Please design what holds a porcelain bushing down on a transformer lid. Heights are from the lid, and the bushing's axis is the centre.

The porcelain has a collar 108 mm across, its edges rounded by 2 mm, whose top is at 26 mm. Above it the neck is 66 mm across, and from 93 mm up there are sheds 140 mm across, so nothing closed can be dropped over. Four M10 studs stand 45 mm tall on a 123 mm circle, at 45° to the lid's edges.

The gasket under the collar needs about 5 kN in all, spread evenly, since porcelain cracks under point loads. The air is warm and sometimes damp. We build 900 bushings a year.

The sheds rule out a closed ring, so this is a plate with a slot that slides in from the side under them. The slot and its round end are 67 mm wide, 1 mm more than the neck.

It is 6 mm stainless 304, laser-cut and tumbled so that no sharp edge meets the glaze. Paint would be crushed under the nuts; stainless needs none.

The outline is 124 mm square with 20 mm corner radii, which surrounds the four 11 mm stud holes. Each stud pulls 1.25 kN about 9.5 mm outside the collar's flat top. The weakest corners, beside the slot, are 40 mm wide there, which gives about 50 MPa. The plate stays flat and presses on the collar all round except at the slot. Its top lies at 32 mm, leaving 13 mm of stud for the nut.

The model, in OpenSCAD:

```openscad
// HV bushing clamp. The bushing's axis is z; z = 0 is the plate's underside, on the collar, 26 mm above the lid.

$fn = 96;

CLEAR_10 = 11;
HV_STUD_CIRCLE = 123;

side = 124;
corner_r = 20;
thickness = 6;
bushing_d = 67;
eps = 0.01;

module rounded_square(size, r) {
    offset(r = r)
        square(size - 2 * r, center = true);
}

module bushing_studs() {
    for (a = [45, 135, 225, 315])
        rotate(a)
            translate([HV_STUD_CIRCLE / 2, 0])
                circle(d = CLEAR_10);
}

module shoe() {
    linear_extrude(height = thickness)
        difference() {
            rounded_square(side, corner_r);
            circle(d = bushing_d);
            translate([-bushing_d / 2, 0])
                square([bushing_d, side / 2 + eps]);
            bushing_studs();
        }
}

shoe();
```
